- Rear wall of a steel motor-starter cabinet, 400 wide, 290 deep and 745 mm high. It carries the switchgear, and the whole cabinet if that hangs on a wall.
- Datum: middle of the width (x), front face (y), base (z).
- Side walls: inner faces at x = ±198.8, rear edges at y = 290.
- Roof and floor: rear flanges 14 high, with their faces at y = 288.8. Their side flanges, also 14 high, run along the walls to y = 284.8.
- Switchgear plate, about 7 kg (estimate), on four M8 points inside: x = ±128 at z = 264, x = −110 and 115 at z = 676.
- Building wall: four M8 bolts at x = ±165, z = 52.5 and 692.5. Allow 60 kg, centred 110 in front of the wall.
- Floor-standing cabinets have these points closed by bought plugs for 10 mm holes.
- Indoors, 40 °C, IP30. 1,200 a year.

The wall has to close the shell and take a hanging load at four points. I cut it by laser from 1.2 mm DC01 and fold it, which needs no dies. It is powder-coated with the body.

Two side flanges, 18 deep, lie inside the side walls for spot welding. They stop 16 mm from top and bottom: roof and floor have 14 mm flanges along the same walls, and the two would collide. The flat sheet runs the full 745 mm, so it laps the rear flanges of roof and floor and is welded there too. Slots 2 mm high end the bends.

Four 10 mm holes pass the M8 wall bolts and fit the plugs. If the upper two carry all 60 kg, each takes 589 / 2 = 294 N, or 294 / (8 × 1.2) = 31 MPa on the hole's edge. The hung cabinet is still to be tested.

The switchgear plate gets welded studs, so the sheet has no holes there.

CAD program (build123d, mm):

```python
"""Back. Its flanges are spot welded inside the sides, between those of roof and floor."""

from build123d import *

SKIN = 1.5  # roof, floor and door
WALL_T = 1.2  # sides and back
BEND = 2 * SKIN  # the room that a bend of door or body takes
WIDTH, HEIGHT = 400, 745
DEPTH = 290
CAP_FLANGE = 14
BACK_FLANGE, RELIEF = 18, 2
HANGING_D = 10
HANGING_HOLES = (330, 640)
WALL_X, WALL_Y = WIDTH / 2 - WALL_T, DEPTH - WALL_T
CUT = Mode.SUBTRACT


def span(size, middle=0):
    return middle - size / 2, middle + size / 2


def corners(size):
    return [(i * size[0] / 2, j * size[1] / 2) for i in (-1, 1) for j in (-1, 1)]


def block(x, y, z, mode=Mode.ADD):
    """A pad or pocket between two values on each axis."""
    with Locations((sum(x) / 2, sum(y) / 2, sum(z) / 2)):
        Box(abs(x[1] - x[0]), abs(y[1] - y[0]), abs(z[1] - z[0]), mode=mode)


def cross_holes(d, length, places):
    """Holes along y, about their middles."""
    with Locations(*places):
        Cylinder(d / 2, length, rotation=(90, 0, 0), mode=CUT)


def folded(plane, path, t):
    """The section of a sheet t thick whose middle follows path, with square bends of inside radius t."""
    path = [Vector(*p) for p in path]
    ways = [(b - a).normalized() for a, b in zip(path, path[1:])]
    lefts = [Vector(-w.Y, w.X) * (t / 2) for w in ways]
    shifts = [lefts[0], *(a + b for a, b in zip(lefts, lefts[1:])), lefts[-1]]
    with BuildSketch(plane, mode=Mode.PRIVATE) as section:
        with BuildLine():
            Polyline(*[p + s for p, s in zip(path, shifts)], *[p - s for p, s in zip(path[::-1], shifts[::-1])], close=True)
        make_face()
        for p, s, a, b in zip(path[1:], shifts[1:], ways, ways[1:]):
            inward = s * a.cross(b).Z
            fillet(section.vertices().sort_by_distance(p + inward)[0], t)
            fillet(section.vertices().sort_by_distance(p - inward)[0], 2 * t)
    return section.sketch


def mirrored(half):
    """A path and its mirror image across x = 0."""
    return [*half, *[(-x, y) for x, y in half[::-1]]]


m, end = WALL_T / 2, CAP_FLANGE + RELIEF
with BuildPart() as back:
    pan = mirrored([(WALL_X - m, DEPTH - BACK_FLANGE), (WALL_X - m, DEPTH - m)])
    extrude(folded(Plane.XY.offset(end), pan, WALL_T), HEIGHT - 2 * end, dir=(0, 0, 1))
    block(span(2 * (WALL_X - BEND - 1)), (WALL_Y, DEPTH), (0, HEIGHT))
    for z in ((0, CAP_FLANGE), (HEIGHT - CAP_FLANGE, HEIGHT)):
        block(span(2 * WALL_X), (WALL_Y, DEPTH), z)
    cross_holes(HANGING_D, WALL_T, [(x, DEPTH - m, HEIGHT / 2 + z) for x, z in corners(HANGING_HOLES)])

result = back.part
```
